At a robot's shoulder an iron arm is clamped to its reducer by twelve M10 cap screws of class 12.9 in three equal groups, and friction alone carries the drive's peak of 2695 N m, for which each screw pulls about 30 kN. Design what lies under the heads of one group: from the joint's axis its screws are at 50 mm radius on the group's centre line and at 69 mm radius at −16°, 0° and +16°, their heads are 16 mm across, and the seat is a machined ring from 36 to 170 mm diameter. The place stays visible and dry, and 1,200 pieces a year are needed.

Screws that drive by friction must keep their pull, so the heads should bear on flat, clean steel and spread the load into the iron. Ordinary M10 washers are 20 mm across, but these screws are only 19 mm apart, so single washers would overlap. One plate for the four screws solves that, and there are fewer loose pieces to place.

It is laser-cut from 3.04 mm mild steel and blackened. Under a head the pressure is 30,000 / 106 mm² = 283 MPa, which this steel bears as local contact pressure.

The outline runs 10.5 mm outside the screw centres, so each head has 2.5 mm of plate beyond it. The plate then reaches from 39.5 to 79.5 mm radius, well inside the machined ring of 18 to 85 mm. The holes are 11 mm, the usual clearance, because the screws locate nothing.

CAD program (build123d, mm):

```python
"""Shoulder washer."""

import math
from typing import NamedTuple
from build123d import *

PLATE = 3.04
PITCH = {2.5: 0.45, 3: 0.5, 4: 0.7, 5: 0.8, 6: 1, 8: 1.25, 10: 1.5, 12: 1.75, 14: 2}
CLEARANCE = {3: 3.4, 4: 4.5, 5: 5.5, 6: 6.6, 8: 9, 10: 11, 12: 13.5, 14: 15.5}
NEAR = (0, -1, 0)
FAR = (0, 1, 0)
AHEAD = (1, 0, 0)


def spot(origin, axis, x_dir=None):
    """A place whose z runs along axis."""
    return Plane(origin, x_dir or (FAR if abs(axis[0]) > 0.5 else AHEAD), axis).location


def polar(radius, degrees):
    return radius * math.cos(math.radians(degrees)), radius * math.sin(math.radians(degrees))


def grid_of(place, points):
    return [place * Pos(*point) for point in points]


class Bore(NamedTuple):
    """A drilled hole that starts at place and runs along its -z."""

    place: Location
    d: float
    depth: float
    pitch: float = 0  # tapped
    through: bool = True
    reamed: bool = False


class Screws(NamedTuple):
    """A set of screws: where their heads bear, thread, length, and the thickness that they clamp."""

    places: list
    size: float
    length: float
    grip: float

    def clear(self, skip=0, depth=None):
        return [Bore(p * Pos(0, 0, -skip), CLEARANCE[self.size], depth or self.grip - skip) for p in self.places]

    def tapped(self, through=0):
        depth = through or math.ceil(self.length - self.grip + 2 * PITCH[self.size])
        return [Bore(p * Pos(0, 0, -self.grip), self.size, depth, PITCH[self.size], bool(through)) for p in self.places]


def outline(corners, at=Plane.XY):
    """A sketch through corners (x, y) or (x, y, radius)."""
    if sum(a[0] * b[1] - b[0] * a[1] for a, b in zip(corners, [*corners[1:], corners[0]])) < 0:
        corners = corners[::-1]
    with BuildSketch(Plane(at) if isinstance(at, Location) else at) as sketch:
        Polygon(*[c[:2] for c in corners], align=None)
        for x, y, radius in (c for c in corners if len(c) == 3):
            fillet(sketch.vertices().sort_by_distance((x, y, 0))[0], radius)
    return sketch.sketch


def drill(holes):
    tools = [Solid.make_cylinder(h.d / 2, h.depth, Plane(h.place * Pos(0, 0, -h.depth))) for h in holes]
    add(tools, mode=Mode.SUBTRACT)


class Reducer(NamedTuple):
    """The flange seats on z = 0, the spigot points down, and the output face looks up."""

    flange_d: float
    flange_t: float
    pcd: float
    count: int
    screw: float
    spigot: float
    spigot_l: float
    body: float
    body_h: float
    output: float
    output_h: float
    core: float  # the bore in which the input turns
    ratio: float
    grams: float
    name: str
    sunk: bool = False  # the flange lies below z = 0, and seats on its upper face


J2_UNIT = Reducer(244, 20, 222, 12, 10, 182, 11, 198, 79, 170, 84, 34, 121, 17400, "cycloidal reducer, size 110E, 121 to 1, 1078 N m")
J2_SEAT = -16
HUB_FLOOR = -114
CLUSTER = [(50, 0), polar(69, -16), (69, 0), polar(69, 16)]
CLUSTER_EDGE = 10.5
HUB_AT = spot((0, HUB_FLOOR, 0), NEAR)
CLUSTERS_AT = [HUB_AT * Rot(0, 0, angle) for angle in (90, 210, 330)]


def lifted(place, z):
    return place * Pos(0, 0, z)


J2_FACE = J2_SEAT - J2_UNIT.output_h
HUB_SCREWS = Screws([p for place in CLUSTERS_AT for p in grid_of(lifted(place, PLATE), CLUSTER)], 10, 35, J2_FACE - HUB_FLOOR + PLATE)


def round_about(points, edge):
    """The outline that keeps an edge's distance round points."""
    with BuildSketch() as sketch:
        add(outline(points))
        offset(amount=edge, kind=Kind.ARC)
    return sketch.sketch


shape = round_about(CLUSTER, CLUSTER_EDGE)
thickness = PLATE
holes = [Bore(Pos(*point, PLATE), CLEARANCE[HUB_SCREWS.size], PLATE) for point in CLUSTER]
windows = ()

with BuildPart() as piece:
    extrude(shape, thickness)
    for window in windows:
        extrude(window, thickness, mode=Mode.SUBTRACT)
    if holes:
        drill(holes)

result = piece.part
```
